Two of these parts, 600 a year, stop the waist of a welding robot that has run past its limit: a steel dog slides round a ring-shaped well and presses one of them endwise against a fixed abutment. Seen from the waist's axis, the dog's face rests at 11° from the middle and the abutment stands at 62°, both radial; the abutment is cast with 1.5° of draft, so its foot stands 0.8 mm nearer. The well is 30 mm high between its floor and a cover, and open from radius 111 mm (116 in the lowest 4 mm) to 155 mm (narrowing to 152 at the floor over the lowest 3 mm). As far as 31° from the middle the cover reaches out only to radius 129, to let the dog pass. Each must take 500 J within 46 mm of travel at radius 138 without passing much over 20 kN, in a dry, dusty place.

500 J over 40 mm means 12.5 kN on average, so the whole length between dog and abutment has to work as a spring. Polyurethane of 55 Shore D is stiff enough for that and takes a squeeze of a third. At 600 a year it is milled from 30 mm plate, whose thickness is the well's height.

The shape is a 51° piece of a ring, from radius 124 to 152: 123 long on its middle line, with radial ends. The dog meets one of them flat; the other is squeezed by 0.8 at its foot by the abutment's draft, which the polyurethane bears easily.

Its width comes from the bulge. Squeezed by 40, the section grows from 28 × 30 = 840 to 840 × 123 / 83 = 1,245 mm², and the well offers about 1,300. Most of the free room lies on the inside, so it bulges inward. The corners are rounded to 2. The end force, about 21 kN, is an estimate to be tested. The test must also show how the top fares near the dog: it can rise into the gap in the cover, and the gap's edge may then cut it.

CAD program (FreeCAD, mm):

```python
"""Waist buffer.

The origin is on the waist's axis, at the level of the well's floor. The buffer is drawn with its middle on +X; in its place it lies from 11° to 62° to one side of the dog's middle.
The deck is the well's floor and the keeper its cover; their levels count from the robot's foot.
"""

import math
import FreeCAD as App
import Part
from FreeCAD import Vector

CENTRE = (0, 0)


def polar(r, angle, at=CENTRE):
    return Vector(at[0] + r * math.cos(math.radians(angle)), at[1] + r * math.sin(math.radians(angle)), 0)


DECK_Z = (100, 108)
BUFFER_R = (124, 152)  # it lies between deck, wall and keeper, and bulges inward
DOG_ANGLE = 11
BUFFER_ANGLE = 62
KEEPER_Z = 138


def sector(radii, start, end):
    """The part of a ring between two angles."""
    inner, outer = radii
    middle = (start + end) / 2
    return Part.Face(Part.Wire([
        Part.Arc(polar(outer, start), polar(outer, middle), polar(outer, end)).toShape(),
        Part.LineSegment(polar(outer, end), polar(inner, end)).toShape(),
        Part.Arc(polar(inner, end), polar(inner, middle), polar(inner, start)).toShape(),
        Part.LineSegment(polar(inner, start), polar(outer, start)).toShape(),
    ]))


half = (BUFFER_ANGLE - DOG_ANGLE) / 2
thickness = KEEPER_Z - DECK_Z[1]
buffer = sector(BUFFER_R, -half, half).extrude(Vector(0, 0, thickness))
corners = [e for e in buffer.Edges if e.BoundBox.ZLength > thickness / 2]

result = buffer.makeFillet(2, corners)
Part.show(result)
```
